Needed: 200 a year of the part that carries the cover glass in front of a drone's camera, and keeps dust and drips out of the camera head.

Measured outward from the head's front face, in mm:
- The head has a 20.2 hole, in a wall 3.5 thick. A raised collar round it is 23.9 inside and 1.2 high.
- The camera's barrel, 14 across, stands centrally in the hole and ends at +0.8. It must not be pushed sideways, and is to be sealed with a 14 × 1 O-ring.
- Cover glass: 21 across, domed, with a flat rim 1 wide and 1.2 thick. It must not touch the barrel.
- The glass is wiped often, and has to sit square to the lens.

Everything here is round and shares the lens's axis, so the ring is turned from 6061-T6 bar. A 20 mm spigot, 3.5 mm long, centres it in the head. A flange of 23.5 mm sits on the face inside the collar, and glue holds both.

The bore is 14.5 mm, which leaves 0.25 mm round the barrel so that only rubber touches it. The O-ring's groove is 15.6 mm across: it leaves 0.8 mm for a 1 mm section, a squeeze of one fifth. It lies 1 mm below the face, where the metal outside it is still 2.2 mm thick.

The glass rests on a ledge at +0.8 mm, level with the barrel's end, and its dome arches over the lens. The rim around it ends at +2 mm, flush with the glass's edge, so a cloth does not catch. The dome itself stands further out and stays exposed.

CAD program (build123d, mm):

```python
"""Lens ring. Z points out of the head, from its face."""

from build123d import *

LENS_RING = 23.5
LENS_SEAT = 20
LENS_GLASS = 21
LENS_D = 14


def level(z):
    return Plane.XY.offset(z)


def shape(corners, plane=Plane.XY, grow=0):
    """A sketch through corners (u, v) or (u, v, radius)."""
    with BuildSketch(plane) as sketch:
        Polygon(*[c[:2] for c in corners], align=None)
        for c in corners:
            if len(c) > 2:
                fillet(sketch.vertices().sort_by_distance((c[0], c[1], 0))[0], c[2])
        if grow:
            offset(amount=grow)
    return sketch.sketch


def discs(places, d, plane=Plane.XY):
    with BuildSketch(plane) as sketch:
        with Locations(*places):
            Circle(d / 2)
    return sketch.sketch


CUT = Mode.SUBTRACT
ORIGIN = [(0, 0)]
RING_PROUD, RING_SPIGOT, GLASS_SEAT, LENS_BORE = 2, 3.5, 0.8, LENS_D + 0.5
SEAL_Z, SEAL_W, SEAL_D = -1, 1.3, LENS_D + 1.6  # the O-ring is squeezed by a fifth on the lens barrel

section = [(LENS_BORE / 2, -RING_SPIGOT), (LENS_SEAT / 2 - 0.3, -RING_SPIGOT), (LENS_SEAT / 2, 0.3 - RING_SPIGOT), (LENS_SEAT / 2, 0), (LENS_RING / 2, 0),
           (LENS_RING / 2, RING_PROUD - 0.5), (LENS_RING / 2 - 0.5, RING_PROUD), (LENS_GLASS / 2 + 0.05, RING_PROUD), (LENS_GLASS / 2 + 0.05, GLASS_SEAT),
           (LENS_BORE / 2, GLASS_SEAT)]
with BuildPart() as ring:
    revolve(shape(section, Plane.XZ), Axis.Z)
    extrude(discs(ORIGIN, SEAL_D, level(SEAL_Z)), amount=SEAL_W / 2, both=True, mode=CUT)

result = ring.part
```
